Each model car has two axles, and pupils should be able to use either one in either place, either way round. Positions are from the axle's middle.

- Bearings: plain holes of 4.1 or 4.2 mm in 3 mm plastic rails, centred at ±19.
- Wheels: hubs 4.8 mm thick, with a 4.15 mm bore that has a flat 1.575 mm from its axis. Each must stop with its hub's inner face at about 57.6, between an M4 nut 4.5 mm high inside and an M4 lock nut 5 mm high outside.
- On one axle a gear's M2 set screw comes down 12.3 mm from the middle.
- When a hand leans on the car, the floor pushes up with 26 N at each wheel, at ±60.7.
- Torque up to 0.05 N m.
- Total length under 160 mm.
- Damp cupboards.

We need 6,000 a year.

Bending decides the material. 26 N acting 60.7 - 19 = 41.7 mm outside the rail gives 1,100 N mm, and this moment is constant between the rails. On a 4 mm rod that is 175 MPa, and about 190 at the set-screw notch. C45 yields above 340.

The axle is cut from rod to 140 mm, which leaves 2.6 mm beyond the lock nut. Each end has 20 mm of M4 thread, long enough for the inner nut too.

A flat, 1.5 mm from the axis and 12 mm long, is milled at each end. It turns the wheel, and the step where it ends, at 58, stops the wheel at the right place without measuring.

Notches for the set screw, 3 mm long and 0.3 mm deep, lie at both +12.3 and -12.3, so the axle has no wrong way round. All four cuts are on one side and need one clamping. The ends are chamfered 0.4 mm, and zinc plating keeps rust off.

The model, in CadQuery:

```python
"""Axle. Along x, with the flats on top."""

import cadquery as cq

AXLE_D, AXLE_L, AXLE_CHAMFER = 4, 140, 0.4
AXLE_FLAT, AXLE_FLAT_L = 1.5, 12  # from the axis, and from each end; it drives the wheel, and its end is the wheel's stop
SET_FLAT, SET_FLAT_L = 1.7, 3  # a notch for the gear's set screw; there are two, so the axle goes in either way
GEAR_W = 3
GEAR_Y = 7
SET_SCREW_Z = GEAR_W + 2.3
SET_FLAT_Y = GEAR_Y + SET_SCREW_Z

axle = (
    cq.Workplane("YZ")
    .circle(AXLE_D / 2)
    .extrude(AXLE_L / 2, both=True)
    .faces("<X or >X")
    .edges()
    .chamfer(AXLE_CHAMFER)
)
for height, length, apart in ((AXLE_FLAT, AXLE_FLAT_L, AXLE_L - AXLE_FLAT_L), (SET_FLAT, SET_FLAT_L, 2 * SET_FLAT_Y)):
    flats = (
        cq.Workplane("XY")
        .workplane(offset=height)
        .pushPoints([(-apart / 2, 0), (apart / 2, 0)])
        .rect(length, AXLE_D)
        .extrude(AXLE_D)
    )
    axle = axle.cut(flats)

result = axle
```
